In a satellite's ion instrument, a ring-shaped electrode at up to +5 kV bends incoming ions toward a slit that runs round the axis. Everything round it is grounded and must stay 2.5 mm away. Heights count forward from the flat face of the collar behind it. The collar's nose tapers from radius 22.5 mm at height 0 to 15 mm at height 7. In front, a flared cone opens from radius 11 mm at height 8.5 to about 38.6 mm at height 21. Four struts stand at 45° to the instrument's cross axis, with their inner faces at radius 41 mm. Three insulating posts, 6 mm in diameter and 6 mm long on a 32 mm radius, stand in wells 3.5 mm deep in the collar, end at height 2.5 and take M2.5 plastic countersunk screws from the front. A wire arrives at the rim, 20° round from the instrument's cross axis; one post is at 90°. Sunlight can enter. Two are made yearly.

The electrode is a flat ring, turned from 6061-T6 and parted off. It rests on the posts at height 2.5 and is 4 mm thick, which leaves 1 mm of metal on either side of the M2 terminal thread in its rim.

The outside diameter is 76 mm, 3 mm clear of the struts. The bore is 42 mm. A square rear corner of that bore would come within 0.8 mm of the collar's nose, so a 3 mm bevel cuts it away and the gap to the nose becomes about 2.8 mm. The other rims are broken 0.3 mm, because sharp edges raise the field.

Three countersinks on the 32 mm radius sink the plastic screws' heads into the front face. The terminal stands at 20°, where the wire arrives.

Every face must conduct, or charge would build up and bend the ions. Black nickel conducts and also throws little sunlight on toward the slit. The plastic screws' heads would miss this need: left bare, they are three insulating discs, 5.6 mm across, in the front face. So the heads are roughened to hold paint, and once the screws are tight each is covered, socket and all, with black conductive paint fit for vacuum, which laps 1 mm onto the ring's face and so joins the head to it; silver paint would throw sunlight on.

The model, in CadQuery:

```python
"""Deflector. Positive: it turns ions that come from the flared cone's side into the slit, by 4.7 degrees for each volt per volt of the dome, the inner electrode of the analyser behind the slit.
z runs backward along the instrument's axis: the collar's flat face, height 0 in the brief, lies at z = 26, and a height h at z = 26 - h. x is the cross axis."""

import cadquery as cq

PITCH = {1.6: 0.35, 2: 0.4, 2.5: 0.45, 3: 0.5, 12: 1.5}
CLEAR = {1.6: 1.8, 2: 2.4, 2.5: 2.9, 3: 3.4}
SUNK_HEAD = 2.24  # ISO 10642, times the thread
COLLAR_Z = 26
VACUUM_GAP = 2.5  # round screws, tags and unpolished faces: 2 kV/mm at most; every insulator has 6 mm of creepage or more
DEFLECTOR_D, DEFLECTOR_BORE, DEFLECTOR_Z, DEFLECTOR_BEVEL, DEFLECTOR_SCREW_R = 76, 42, 19.5, 3, 32
TAG_ANGLE = 20


def tapped(radius, angle, z, m, depth):
    """The cutter for a blind tapped hole that runs inward from a place on a cylinder."""
    drill = (m - PITCH[m]) / 2
    end = radius - depth - 2 * PITCH[m]
    return (
        cq.Workplane("XZ", origin=(0, 0, z))
        .polyline([(radius, 0), (radius, m / 2), (radius - depth, m / 2), (radius - depth, drill), (end, drill), (end - 0.6 * drill, 0)])
        .close()
        .revolve(360, (0, 0, 0), (1, 0, 0))
        .rotate((0, 0, 0), (0, 0, 1), angle)
    )


DEFLECTOR_END = COLLAR_Z - VACUUM_GAP
DEFLECTOR = ((DEFLECTOR_BORE / 2 + 0.3, DEFLECTOR_Z), (DEFLECTOR_D / 2 - 0.3, DEFLECTOR_Z), (DEFLECTOR_D / 2, DEFLECTOR_Z + 0.3), (DEFLECTOR_D / 2, DEFLECTOR_END - 0.3),
             (DEFLECTOR_D / 2 - 0.3, DEFLECTOR_END), (DEFLECTOR_BORE / 2 + DEFLECTOR_BEVEL, DEFLECTOR_END), (DEFLECTOR_BORE / 2, DEFLECTOR_END - DEFLECTOR_BEVEL),
             (DEFLECTOR_BORE / 2, DEFLECTOR_Z + 0.3))

deflector = (
    cq.Workplane("XZ")
    .polyline(DEFLECTOR)
    .close()
    .revolve(360, (0, 0, 0), (0, 1, 0))
    .copyWorkplane(cq.Workplane("YX", origin=(0, 0, DEFLECTOR_Z)))
    .polarArray(DEFLECTOR_SCREW_R, 0, 360, 3)
    .cskHole(CLEAR[2.5], SUNK_HEAD * 2.5, 90)  # black conductive paint covers the plastic heads
    .cut(tapped(DEFLECTOR_D / 2, TAG_ANGLE, (DEFLECTOR_Z + DEFLECTOR_END) / 2, 2, 4.5))
)

result = deflector
```
